Behind the lid of a small medical sample box sits a soft plug that closes the mouth against dust and keeps six vials from creeping out of their holes. Depths count inward from the box's mouth, which is 85 mm square inside: the vials' caps and the foam around them end level at 8.5 mm, and the lid's inner face lies 4.5 mm outside the mouth, in a recess also 85 mm square. The box vibrates in flight and is opened on every delivery, by a gloved hand; 3,000 a year.

A hard insert would rattle on the caps and need a separate seal. One block of moulded foam does both jobs.

It is 13 mm thick, which fills the space from the lid's inner face to the caps. The vials then have nowhere to go, though the plug doesn't press on them hard enough to make the lid difficult to shut.

Just inside the mouth its edge swells into a bead 86 mm across, 0.5 mm a side more than the opening. From there it tapers slowly, to 85.7 mm at 6 mm deep, so the foam is squeezed from the mouth to nearly 7 mm in. The squeeze is nowhere much over 0.5 mm a side, so it seals without much force. Toward the vials the plug narrows to 82.6 mm and finds its own way in; at the lid end it is 83.8 mm, an easy fit in the recess, where it is glued.

The mould parts at the bead, the widest place, so both halves draw freely.

The part in build123d (millimetres):

```python
"""Lid plug. Foam in the lid; squeezed into the box's mouth, it seals it and keeps the vials down.

The origin lies on the box's axis, 38 mm inside the mouth, and +y points into the box.
The depths in rows count from the origin outward, toward the lid.
"""

import math
from build123d import *

WALL = 1.5
BOX_SIZE = 88
BOX_CORNER = 5
BOX_MOUTH = -38
LID_FACE = -44
LINER_FACE = -29.5


def oblong(x0, x1, y0, y1, radius=0):
    """The corners of a rectangle."""
    return [(x0, y0, radius), (x1, y0, radius), (x1, y1, radius), (x0, y1, radius)]


def outline(corners, inset=0):
    """A closed wire through corners (x, y) or (x, y, radius), moved inward by inset."""
    points = [Vector(c[0], c[1]) for c in corners]
    if sum(a.cross(b).Z for a, b in zip(points, points[1:] + points[:1])) < 0:
        points, corners = points[::-1], corners[::-1]
    turns = []
    for k, point in enumerate(points):
        come, go = (point - points[k - 1]).normalized(), (points[(k + 1) % len(points)] - point).normalized()
        turn = math.atan2(come.cross(go).Z, come.dot(go))
        inward = Vector(-come.Y - go.Y, come.X + go.X).normalized()
        point += inward * inset / math.cos(turn / 2)
        if len(corners[k]) < 3 or not corners[k][2]:
            turns.append([point])
            continue
        way = math.copysign(1, turn)
        radius = max(corners[k][2] - way * inset, 0.2)
        run = radius * math.tan(abs(turn) / 2)
        turns.append([point - come * run, point + inward * way * radius * (1 / math.cos(turn / 2) - 1), point + go * run])
    edges = []
    for here, there in zip(turns, turns[1:] + turns[:1]):
        edges += [Edge.make_three_point_arc(*here)] if len(here) == 3 else []
        edges.append(Edge.make_line(here[-1], there[0]))
    return Wire(edges)


def lofted(sections, plane=Plane.XY, ruled=True):
    """A solid through (height, wire) sections above a plane."""
    return Solid.make_loft([wire.moved(plane.offset(height).location) for height, wire in sections], ruled)


def box_outline(inset=0):
    half = BOX_SIZE / 2 - inset
    return oblong(-half, half, -half, half, BOX_CORNER - inset)


rows = [(-LID_FACE - WALL, WALL + 0.6), (-BOX_MOUTH, WALL), (-BOX_MOUTH - 2, WALL - 0.5), (-BOX_MOUTH - 6, WALL - 0.35), (-LINER_FACE, WALL + 1.2)]
with BuildPart() as plug:
    add(lofted([(depth, outline(box_outline(inset))) for depth, inset in rows], Plane.XZ))

result = plug.part
```
